The middle of a robot's drive wheel holds a shaft clamp with eight screws, which mop water and lint must not reach. Design the cover for it.

- It sits in a round recess in the wheel hub, 56 mm across and 1 mm deep. The recess floor is the datum.
- The clamp is 47 mm across and flush with the datum. Its screw heads stand 6 mm high and reach out to 43 mm diameter.
- The axle ends 9 mm above the datum and has an M6 thread in its middle.
- Nothing may stand more than 20 mm above the datum, where the robot's side cover moves.
- It turns with the wheel at up to 225 rpm and carries no load.
- It comes off by hand tool whenever the wheel is changed.
- 120 a year.

A round cup that centres itself in the recess is lathe work, so I turn it from 6061 bar and part it off. At 120 a year no tool would pay.

The outside is 55.8 mm, which leaves 0.1 mm all round in the recess. Inside, 49 mm clears the clamp's screw heads by 3 mm, and the 9 mm depth clears them by 3 mm in height. At that depth the cap's floor also meets the end of the axle, so one M6 screw in the middle holds it without bending the 3 mm top.

A bare metal rim would not keep mop water out: an axle that ends just 0.1 mm high lifts it off the recess floor by as much. So the rim's inner lower edge has a step 53 mm across and 1.1 mm deep for a 50 x 1.5 mm O-ring, which is squeezed by 0.4 mm, and still by 0.3 mm over such a gap. The screw gets an M6 bonded sealing washer, 1 mm thick, under its head, or water would run in through its 6.6 mm hole and past the end of the axle.

The cap is 12 mm high. With the sealing washer and a 3.3 mm button head on top it comes to 16.3 mm, inside the 20 mm allowed. A 2 mm chamfer on the upper edge leaves no sharp rim for a cloth or a finger.

CAD program (CadQuery, mm):

```python
"""Hub cap."""

import cadquery as cq

LOCK_D = 47
CAP_D = 56
CAP_H = 12
CAP_T = 3
RING_D = 53  # step in the rim for a 50 x 1.5 O-ring
RING_STEP = 1.1  # squeezes it by 0.4
CLEAR = {3: 3.4, 4: 4.5, 5: 5.5, 6: 6.6, 8: 9, 10: 10.5, 12: 12.5}


def revolved(*points):
    """Round piece from its half section (radius, height)."""
    return cq.Workplane("XZ").polyline(points).close().revolve(360, (0, 0), (0, 1))


r, room = CAP_D / 2 - 0.1, LOCK_D / 2 + 1
cap = revolved(
    (room, RING_STEP),
    (RING_D / 2, RING_STEP),
    (RING_D / 2, 0),
    (r - 0.3, 0),
    (r, 0.3),
    (r, CAP_H - 2),
    (r - 2, CAP_H),
    (CLEAR[6] / 2, CAP_H),
    (CLEAR[6] / 2, CAP_H - CAP_T),
    (room, CAP_H - CAP_T),
)

result = cap
```
